- A pivot pin for prosthetic knees, used in two places. Sizes run from the middle of the pin to each side.
- In a linkage knee it carries two links, each from 23 to 28 mm, and turns in bushes of 8.02 mm bore between them.
- In a hydraulic knee it is held in seats from 10.1 to 28 mm, and a cylinder's eye swings on it, on bushes from 4.5 to 9.85 mm.
- Links and seats have holes of 7.95 mm, with a 90 degree countersink of 11.2 mm at the outer face.
- Nothing may stand out beyond 28 mm, and the links must not creep off.
- Load: 7.85 kN across the middle, from the cylinder.
- Four in each set of legs, 8,000 a year.

The cylinder decides the strength. Each half of the pin takes 3.9 kN, in shear 79 MPa. With the seat's reaction 2 mm inside its edge, the bending lever is about 4.9 mm, or 390 MPa. Hardened stainless 420 stands that, wears little in the bushes and resists rust.

It is turned, hardened and ground to 7.97 mm: a 0.02 mm press in the seats and 0.05 mm of play in the bushes.

An M5 countersunk screw in each end keeps the links on. The pin is 52.4 mm long, so each end stops 1.8 mm inside the outer face. There the pin's own countersink, 7.6 mm wide, carries on the cone of the one in the link or seat, so the screw head sits flush. The threads are blind, 9 mm deep. Their drillings end 14 mm from the middle, which leaves the pin solid where the cylinder bends it. In the linkage knee it bends beside the links, across the threads, and has about 85% of its solid strength there.

CAD program (OpenSCAD, mm):

```openscad
// Long pin. Z runs along it from one end, so its middle is at Z 26.2.

$fn = 96;

DRILL_POINT = 118;  // degrees
PIN_D = 7.97;
PIN_SHORT = 1.8;
// each end: countersink, chamfer, M5 thread and its drilling
PIN_SINK = 7.6;
PIN_EDGE = 0.2;
PIN_THREAD = 9;
PIN_HOLE = 10.6;

FRONT_LINK_X = [23, 28];  // inner and outer faces

module pin(length) {
    r = PIN_D / 2;
    blind = [
        [0, PIN_HOLE + 2.1 / tan(DRILL_POINT / 2)],
        [2.1, PIN_HOLE],
        [2.1, PIN_THREAD],
        [2.5, PIN_THREAD]
    ];
    half = concat(blind, [
        [2.5, PIN_SINK / 2 - 2.5],
        [PIN_SINK / 2, 0],
        [r, PIN_EDGE]
    ]);
    rotate_extrude()
        polygon(concat(
            half,
            [for (i = [len(half) - 1 : -1 : 0]) [half[i][0], length - half[i][1]]]
        ));
}

pin(2 * (FRONT_LINK_X[1] - PIN_SHORT));
```
